Two of these arms, one at each end of the hinge, carry the lid of a spin coater on the shafts of its friction inserts. Taking the hinge axis as datum, the shaft is knurled, 6.04 mm across the knurl, and enters the arm's inner face by 7 mm; the lid's carrier has its flat underside 13.5 mm above the axis, ends 12.5 mm behind it, and offers a strip 10.5 mm wide with two countersunk 4.5 mm holes, 7.5 mm before and behind the axis and 5 mm from the carrier's side edge, while the lid's rim passes 17.5 mm in front. The shaft must not slip at 0.9 N m, a 50 N push on the open lid pulls each arm with about 450 N, mostly away from the carrier, solvent vapour is present, and the yearly need is 240.

Each arm has to grip a small knurled shaft and hang firmly from the carrier. Milled 6061 does both in one piece, and anodising protects it from solvent vapour.

The arm is 10 mm thick, to stand within the strip, and 25 mm wide, so it ends flush with the carrier's rear edge. Its lower end is rounded to 12.5 mm about the hinge axis and keeps 5 mm from the lid's rim.

The shaft's seat is a 6 mm reamed hole, 7.5 mm deep, so the shaft goes fully home with 0.5 mm to spare; 2.5 mm of metal closes the outside. The knurl is 0.04 mm larger than the hole, so it bites into the aluminium and carries the friction torque.

Two M4 threads, 11.5 mm deep, come down from the top on either side of the seat, with nearly 3 mm of metal between. The pull comes in at the inner face, 5 mm beside them, and the arm levers on its outer edge, 5 mm beyond them, so on average each takes 450 × 10 / 5 / 2 = 450 N. The part of the pull that runs along the carrier tips the arm, and may add half as much again to one of them; a stainless M4 countersunk screw bears about 3,000 N. The threads lie in the middle of the thickness, under the carrier's holes. The arm is alike before and behind the axis, so the same arm, turned round, fits the other end.

The model, in CadQuery:

```python
"""Hinge lug. The origin is the mouth of the blind seat for a torque insert's knurled shaft."""

import cadquery as cq

YOKE_Z = 341
LUG_THREAD_L = 11.5
HINGE_Z = 327.5
LUG_R = 12.5
LUG_T = 10
LUG_RISE = YOKE_Z - HINGE_Z
INSERT_SHAFT_D = 6
LUG_BORE_DEEP = 7.5
LUG_SCREW_PITCH = 15

LUG_SCREWS = [(side * LUG_SCREW_PITCH / 2, LUG_T / 2) for side in (-1, 1)]

lug = (
    cq.Workplane("XZ")
    .moveTo(-LUG_R, 0)
    .threePointArc((0, -LUG_R), (LUG_R, 0))
    .lineTo(LUG_R, LUG_RISE)
    .lineTo(-LUG_R, LUG_RISE)
    .close()
    .extrude(-LUG_T)
)
insert_seat = cq.Workplane("XZ").circle(INSERT_SHAFT_D / 2).extrude(-LUG_BORE_DEEP)
screw_holes = (
    cq.Workplane("XY", origin=(0, 0, LUG_RISE))
    .pushPoints(LUG_SCREWS)
    .circle(4 / 2)
    .extrude(-LUG_THREAD_L)
)

result = lug.cut(insert_seat).cut(screw_holes)
```
